In each powered joint of a walking exoskeleton, two rods push a crank through one pin.

What the pin must do:
- Run as the inner race of a drawn-cup needle bearing, 10 × 14 × 15 mm, in the middle of a crank 23 mm wide.
- Hold two aluminium rods, each 6 mm thick, one on each side. Their inner faces stand 25.4 mm apart, and their bores are 7.97 mm.
- Carry up to 4.3 kN, shared by the rods, while the joint swings through as much as 155°.
- Stay within 20 mm of the crank's middle plane, as housing walls follow on both sides.

Each machine has four, so 320 are needed a year.

Needles roll straight on this pin, so its surface decides the material: 100Cr6, turned, hardened through to 60 HRC, then ground on the race and on both ends, whose press fit hardening would otherwise upset.

The middle is 10 mm across and 25.4 long. Its shoulders set the rods apart and leave 1.2 mm on each side of the crank, so pressing the rods home can't pinch it.

The ends are 8.01 mm for 6 mm, which gives 0.04 mm of interference in the rods. They finish flush with the rods' outer faces, 18.7 mm from the middle and inside the 20 mm limit. Small chamfers start the press fit.

Bending is greatest in the middle: 2,150 N × 11.95 mm / 98 mm³ = 262 MPa, low for this steel. At the 8 mm shoulder it is 2,150 × 3 / 50 = 128 MPa before the notch is counted.

The part in FreeCAD (millimetres):

```python
"""Crank pin. The needle bearing's race; both rods are pressed on up to its shoulders. stock is left on the diameters for grinding."""

import FreeCAD as App
import Part
from FreeCAD import Vector

ROD_T = 6
ROD_FACE = 12.7
PIN_END_D = 8


def make_round(profile):
    points = [Vector(r, 0, z) for r, z in profile]
    face = Part.Face(Part.makePolygon(points + points[:1]))
    return face.revolve(Vector(0, 0, 0), Vector(0, 0, 1), 360)


stock = 0
d = 10 + stock
shoulder = ROD_FACE
end_d = PIN_END_D + 0.01 + stock
end = ROD_FACE + ROD_T

half = [(0, end), (end_d / 2 - 0.4, end), (end_d / 2, end - 0.4), (end_d / 2, shoulder), (d / 2 - 0.2, shoulder), (d / 2, shoulder - 0.2)]

result = make_round([*half, *[(r, -z) for r, z in reversed(half)]])
Part.show(result)
```
